- Carries a gearbox's shift fork and holds it in three positions: forward, neutral, reverse.
- Datum: the fork's lock screw, with the rail in neutral. Distances run along the rail.
- Two blind 10 mm bores guide it, one from −51 to −27.5 mm, the other from 41.5 to 60.5 mm. Both hold oil.
- It moves 6.03 mm each way and must end each stroke on a bore's floor.
- The lock screw is M6 with a 90° cone and a 1.5 mm flat tip. It presses radially at 0 and must locate the fork without play.
- A sprung 6 mm ball presses at −33.5 mm, a quarter turn from the screw, with 60 to 85 N. The rail must not rest between positions.
- A stamp on the pedal pushes it along with 620 N.
- 50,000 a year, running in gear oil.

The length follows from the floors: 111.5 mm between them less two strokes of 6.03 leaves 99.4 mm. The rail itself is then the stop, and no extra piece is needed.

It is C45, turned from bright bar and ground to 9.95 mm for the 10 mm bores. Three 90° vees, 2.9 mm deep and 6.03 mm apart, take the ball. Only 0.2 mm of land is left between neighbours, so the ball has almost nothing to rest on and falls to one side. The vees are induction hardened, because the ball works on the same lines at every shift.

For the lock screw there is a 90° dimple, 2.5 mm deep. The screw's flanks seat before its flat tip touches the bottom, which centres the fork without play.

A flat about 0.5 mm deep runs the whole length. Without it the rail would pump against oil trapped in the blind bores. Both ends are chamfered for entry.

The model, in OpenSCAD:

```openscad
// Rail. Along z, with the dimple for the fork's screw at z = 0; the notches look toward +x and the flat toward +y.

$fn = 96;

SWING = 15;
REACH = 22.5;
RAIL_Y = 35.5;
RAIL_D = 10;
RAIL_FLAT = 4.5;  // the flat lets oil out of the blind bores
RAIL_STOPS = [-51, 60.5];
STROKE = REACH * tan(SWING);
RAIL_ENDS = [RAIL_STOPS[0] + STROKE, RAIL_STOPS[1] - STROKE];
DIMPLE = 2.5;  // depth of the rail's cone of 90 degrees, which centres the fork's screw without play
DETENT = [-33.5, RAIL_Y];
NOTCH = 2.9;
NOTCH_ROOT = RAIL_D / 2 - 0.025 - NOTCH;

r = RAIL_D / 2 - 0.025;
rear = RAIL_ENDS[0];
front = RAIL_ENDS[1];
chamfer = 0.8;
eps = 0.01;

module bar() {
    rotate_extrude()
        polygon([
            [0, rear],
            [r - chamfer, rear],
            [r, rear + chamfer],
            [r, front - chamfer],
            [r - chamfer, front],
            [0, front]
        ]);
}

module flat() {
    translate([-RAIL_D / 2, RAIL_FLAT, rear - eps])
        cube([RAIL_D, RAIL_D, front - rear + 2 * eps]);
}

module notch() {
    rotate([90, 0, 0])
        linear_extrude(2 * RAIL_D, center = true)
            polygon([[0, 0], [r, -r], [r, r]]);
}

module dimple() {
    rotate([-90, 0, 0])
        cylinder(h = r, r1 = 0, r2 = r);
}

difference() {
    bar();
    flat();
    for (k = [-1:1])
        translate([NOTCH_ROOT, 0, DETENT[0] + k * STROKE])
            notch();
    translate([0, RAIL_FLAT - DIMPLE, 0])
        dimple();
}
```
